Each rounded end of a warehouse robot carries a rubber contact edge that stops it on touch. This part holds the rubber to the chassis; 2,000 are needed a year.
- Chassis rim: an arc of 532 mm radius, 35 high. M3 threads lie at mid-height at 0, ±21 and ±42° from the nose. A 6 mm hole at 19° passes the edge's lead.
- M6 cap heads, 10 across, stand on the rim at ±44.2° and stop the rubber from creeping out.
- Rubber: a foot 10.6 high and 2.1 thick, then a neck 6.2 high and 1.5 long, then a bead 13 high. The foot can be squeezed in from the front.
- The bead must start no more than 8 mm from the rim, to leave it room to give.
- It gets light knocks and wet mops.

The same small section runs along the whole arc, so I extrude it in 6063-T6 and roll it to the rim's radius.

The section is a C, 14 mm high and 7 deep, with 1.5 mm walls. Its 11 mm chamber takes the 10.6 mm foot, and lips 6.4 mm apart hold it by the 6.2 mm neck. The bead then starts 7 mm from the rim.

The chamber is 4 mm deep, though the foot needs only 2.1. The remaining 1.9 mm houses the M3 button heads, which are 1.65 high, so the rubber lies smooth over them.

The rail covers 43.6° to each side. At 532 mm radius, the last 0.6° is 5.6 mm, just more than the stop screw's 5 mm head radius. Screw holes and the 6 mm lead hole are drilled in a jig after rolling, which keeps their angles true. Anodising protects it from the mop.

CAD program (CadQuery, mm):

```python
"""Bumper rail. The origin is on the floor, below the centre of the rim's arc; Z is up and the nose points to -Y."""

import cadquery as cq

CLEAR = {3: 3.4, 4: 4.5, 5: 5.5, 6: 6.6, 8: 9, 10: 11}  # clearance holes, ISO 273

END_R = 532
LEAD_HOLE = 6
BUMPER_Z = 35
BUMPER_ANGLE = 43.6
RAIL_R = END_R + 0.1
RAIL_SCREWS, EDGE_LEAD = (-42, -21, 0, 21, 42), 19  # degrees from the nose
RAIL_SECTION = [(0, 7), (7, 7), (7, 3.2), (5.5, 3.2), (5.5, 5.5), (1.5, 5.5)]  # upper half: outward, up


def round_the_nose(section):
    """A section of (outward, up) points, swept round the front of the rim."""
    return (
        cq.Workplane("XZ")
        .polyline([(RAIL_R + u, BUMPER_Z + v) for u, v in section])
        .close()
        .revolve(2 * BUMPER_ANGLE, (0, 0), (0, 1))
        .rotate((0, 0, 0), (0, 0, 1), -90 - BUMPER_ANGLE)
    )


def above_and_below(points):
    return [*[(u, -v) for u, v in reversed(points)], *points]


rail = round_the_nose(above_and_below(RAIL_SECTION))
for angle, d in (*((angle, CLEAR[3]) for angle in RAIL_SCREWS), (EDGE_LEAD, LEAD_HOLE)):
    hole = cq.Workplane("XZ", origin=(0, -RAIL_R, BUMPER_Z)).circle(d / 2).extrude(3, both=True)
    rail = rail.cut(hole.rotate((0, 0, 0), (0, 0, 1), angle))

result = rail
```
